We need the balance wheel for a 3 Hz watch, 20 a year. Its hairspring gives 0.29 µN m per radian. The wheel is pressed on a staff 0.71 across, against a flange, and swings 280 degrees each way inside a cage whose pillars come within 4.85 mm of the axis. Three rate-setting weights sit on top, each a slit bronze disc 0.2 thick and 1.1 across, 0.06 off centre on a 0.51 pin, 3.6 mm out at 17, 137 and 257 degrees. There is 0.55 mm of height from the part below to the underside of those weights. It has to be in poise, and it is the most watched piece on the dial.

The spring and the beat fix the inertia: 0.29e-6 / (2π x 3)² = 8.2e-10 kg m², or 8.2 mg cm² with the weights on. In so small a circle the mass belongs at the edge.

The rim is 8.8 across, 0.275 wide and 0.4 thick. In phosphor bronze it weighs 26 mg and gives about 4.7. Twelve studs on the rim add mass further out and reach 4.72, which clears the pillars by 0.13. They lie in opposite pairs, so they keep the poise. Three arms widen outward to about 1.0 at the weight pins, leaving 0.26 beside each hole. I estimate 8.1 in all. Turned fully in or out, the weights shift that by only 0.03, about two minutes a day, so the hairspring has to be vibrated to the finished wheel first; the weights trim what is left.

Rim, studs and arms are cut from sheet in one piece, then tumbled and gilt.

The part in OpenSCAD (millimetres):

```openscad
// Balance. 8.1 mg cm2 with its weights.

$fn = 96;

PIN_D = 0.5;
BALANCE_R = 4.4;
BALANCE_T = 0.4;
BALANCE_ARMS = [17, 137, 257];
WEIGHTS = [for (a = BALANCE_ARMS) polar(3.6, a)];

function polar(r, angle) = [r * cos(angle), r * sin(angle)];

// A tapering arm with round ends, along x from xa to xb, with half widths ra and rb.
module bar(xa, ra, xb, rb) {
    hull() {
        translate([xa, 0]) circle(r = ra);
        translate([xb, 0]) circle(r = rb);
    }
}

module rim() {
    difference() {
        circle(r = BALANCE_R, $fn = 192);
        circle(r = BALANCE_R - 0.55 / 2, $fn = 192);
    }
}

module arm() {
    polygon([
        polar(0.2, -90), polar(2.4, -5), polar(4.3, -9),
        polar(4.3, 9), polar(2.4, 5), polar(0.2, 90)
    ]);
}

module screw() {
    bar(4.3, 0.1, 4.58, 0.14);
}

module balance() {
    linear_extrude(BALANCE_T)
        difference() {
            union() {
                rim();
                for (a = BALANCE_ARMS) rotate(a) arm();
                for (first = [77, 257], k = [-2:2]) rotate(first + 15 * k) screw();
                for (a = [0, 180]) rotate(a) screw();
                circle(d = 1.6);
            }
            circle(d = 0.7);
            for (p = WEIGHTS) translate(p) circle(d = PIN_D);
        }
}

balance();
```
